An M12 bolt hangs a robot under a hollow aluminium beam, and its clamping force must not crush the beam. Design the piece that carries this force past the hollow. Datum: the beam's upper face, z = 0, downward positive.

A hole of 18 mm runs from there to z = 77. It ends on the beam's lower skin, 3 mm thick, which rests on the robot's mounting pad and has a 13.5 mm hole for the bolt. On top comes a washer with a 13 mm hole, 37 mm across and 3 mm thick. It must never press on the beam's upper face. The bolt is tightened to 30 N m, about 12.5 kN. Damp cleaning reaches the joint. Four bolts a robot make 240 pieces a year.

The force only has to pass straight down, so a length of tube is enough. Stainless 304 tube is bought to size, sawn and tumbled, and damp doesn't harm it.

At 17.46 mm outside it drops into the 18 mm hole, and its 2.1 mm wall leaves a 13.26 mm bore for the bolt. The section is 101 mm², so 12.5 kN gives 123 MPa, well within what 304 bears.

Length is what matters. At 77.5 mm the sleeve stands 0.5 mm above the beam. Under load it shortens by 12,500 x 77.5/(101 x 193,000) = 0.05 mm, so the washer stays clear of the upper face and the bolt's whole clamp reaches the lower skin.

The model, in CadQuery:

```python
"""Beam sleeve. Here z = 0 is its lower end, on the beam's lower skin (z = 77 in the brief), and z points up."""

import cadquery as cq

PROFILE = 80
SKIN = 3
SLEEVE_D = 17.462
SLEEVE_WALL = 2.1
SLEEVE_PROUD = 0.5

SLEEVE_L = PROFILE - SKIN + SLEEVE_PROUD
bore = SLEEVE_D - 2 * SLEEVE_WALL

result = cq.Workplane("XY").circle(SLEEVE_D / 2).circle(bore / 2).extrude(SLEEVE_L)
```
